The moving half of a contactor's 50 Hz magnet draws a plastic carrier along when the coil is fed. All depths are behind its own pole faces, and heights are from its centre.

- Fixed half: centre pole 10 x 11 mm, 0.15 mm short of the outer poles so that the magnet does not stick; outer poles 6.2 x 11 mm at ±15.1 mm. Travel 3.2 mm; the outer poles must seat flat. Peak flux density 1.35 T in the centre pole.
- Bobbin: bore at least 11.5 x 10.5 mm where the centre pole enters; flanges ±11.7 mm high.
- Return spring round the centre pole: 15.6 mm bore, 17.2 mm outside, seat 15 mm deep.
- Carrier's tang: 4 mm high, at 17.7 to 20.7 mm, its edges toward the poles cut 0.8 mm. It crosses the full 11 mm and resists with 7 N.
- Base: guides at ±18.35 mm; rest ribs 20 mm deep at heights of 11.5 to 13.1 mm, above and below; wall at 22.2 mm.
- 1,000,000 needed each year.

The brief asks for an iron part that carries alternating flux and also pulls a plastic tang. I stamp E-shaped sheets of 0.5 mm electrical steel, interlock them into an 11 mm stack and grind the three poles to one plane.

The centre leg is 10 mm wide. Half its flux goes each way, so the yoke needs only 5 mm. The legs are 15 mm long, down to the spring's seat.

An eye of 3.2 x 4.4 mm takes the tang with 0.2 mm of play along the stroke, so the carrier cannot tilt the poles off their seats. It lies at the middle of the yoke's back, where the flux parts to either side. Its corners toward the centre leg are cut 0.8 mm, which leaves iron for that flux.

The eye reaches 20.9 mm deep and would break through a plain 20 mm back. A 1.9 mm boss closes it with a 1 mm web. Under 7 N over a 4.4 mm span, the web sees 7.7 / 1.83 = 4 MPa, and the boss still clears the wall by 0.3 mm.

The model, in CadQuery:

```python
"""Armature.

x runs from the yoke's back to the pole faces at x = 20, so a depth in the brief is 20 - x; y is the height.
TANG_Y, POLE_FACE, ARMATURE_BACK and BOSS_BACK are places along the stroke in the contactor. POLE_FACE is the fixed
half's; the others are for the open magnet, whose armature has its pole faces at POLE_FACE - PULL = 1.3.
"""

import cadquery as cq

PLAY = 0.2
STROKE = 3
TANG_Y = (-19.4, -16.4)
TANG_Z = 2
TANG_CHAMFER = 0.8  # also in the armature's eye, where it leaves iron for the flux from the centre leg
STACK, LEG, YOKE, CORE_Z, WINDOW = 11, 10, 5, 18.2, 7
PULL = STROKE + PLAY  # the armature's stroke takes up the play of the tang
POLE_FACE = 4.5
ARMATURE_BACK = -18.7
BOSS_BACK = -20.6


def e_core(height):
    """An E-shaped stack with its back on x = 0 and its legs toward +x."""
    windows = (
        cq.Workplane("XY")
        .pushPoints([(YOKE, (LEG + WINDOW) / 2), (YOKE, -(LEG + WINDOW) / 2)])
        .rect(height, WINDOW, centered=(False, True))
        .extrude(STACK / 2, both=True)
    )
    return (
        cq.Workplane("XY")
        .box(height, 2 * CORE_Z, STACK, centered=(False, True, True))
        .edges("|Z and <X")
        .fillet(1.5)
        .cut(windows)
    )


stock = 0

# An eye in the yoke takes the carrier's tang loosely, so that the poles can seat flat
back = BOSS_BACK - ARMATURE_BACK
boss = (
    cq.Workplane("XY")
    .polyline([(0, -LEG / 2 + back), (0, LEG / 2 - back), (back, LEG / 2), (back, -LEG / 2)])
    .close()
    .extrude(STACK / 2, both=True)
    .edges("|Z and <X")
    .fillet(1)
)
eye = (
    cq.Workplane("XY")
    .center((sum(TANG_Y) - PLAY) / 2 - ARMATURE_BACK, 0)
    .rect(TANG_Y[1] - TANG_Y[0] + PLAY, 2 * (TANG_Z + PLAY))
    .extrude(STACK / 2, both=True)
    .edges("|Z and >X")
    .chamfer(TANG_CHAMFER)
)

armature = e_core(POLE_FACE - PULL - ARMATURE_BACK + stock).union(boss).cut(eye)

result = armature
```
